An underwater camera probe is slightly too buoyant and needs about 10 g more, placed opposite its lamp, so that it floats level. The mass must sit inside the round PC body, between a camera board 23 mm behind the front face and a circuit board whose front is 42.4 mm behind it. There the bore's radius shrinks from 17.1 to 16.9 mm. Ribs 1.3 mm wide stand on the wall at 90° to either side of the lamp's direction. The circuit board is put in afterwards from the front and, on the side away from the lamp, reaches 13.9 mm from the axis. A compass sits close by, the inside is dry, and the ballast may not shift when the probe is knocked. Lead is ruled out. 5,000 a year.

Ten grams in a narrow ring of space, beside a compass, calls for dense, non-magnetic sheet. Stainless 316 does it at 1.5 mm thickness, cut by laser, tumbled and rolled to the bore. No tool is needed, and the mass can be tuned by changing the cut length.

The strip is 18 mm wide, which fits between the two boards. It spans 160°, centred opposite the lamp, so its ends stop about 2 mm short of the ribs. The volume is 160/360 x π x (16.88² - 15.38²) x 18 = 1,216 mm³, or 9.7 g.

Its outer radius of 16.88 mm suits the narrow end of the tapered bore. The gap, at most about 0.25 mm at the front end, is filled by adhesive, which holds the strip without screws through a pressure wall. Its inner radius of 15.38 mm leaves 1.5 mm for the circuit board to pass.

The part in CadQuery (millimetres):

```python
"""Trim strip. Bonded to the probe's wall behind the camera, it leaves the probe just afloat, and level once the sinker that hangs from it on a line rests on the bottom. Its steel is not magnetic, for the compass beside it. z = 0 is the body's front face, with the inside at negative z; the lamp lies toward +x."""

import cadquery as cq

STRIP_T, STRIP_R, STRIP_Z, STRIP_ANGLE = 1.5, 16.88, (-24.2, -42.2), 160

section = [(r, z) for r, ends in ((STRIP_R, STRIP_Z), (STRIP_R - STRIP_T, STRIP_Z[::-1])) for z in ends]
strip = (
    cq.Workplane("XZ")
    .polyline(section)
    .close()
    .revolve(STRIP_ANGLE, (0, 0, 0), (0, 1, 0))
    .rotate((0, 0, 0), (0, 0, 1), 180 - STRIP_ANGLE / 2)
)

result = strip
```
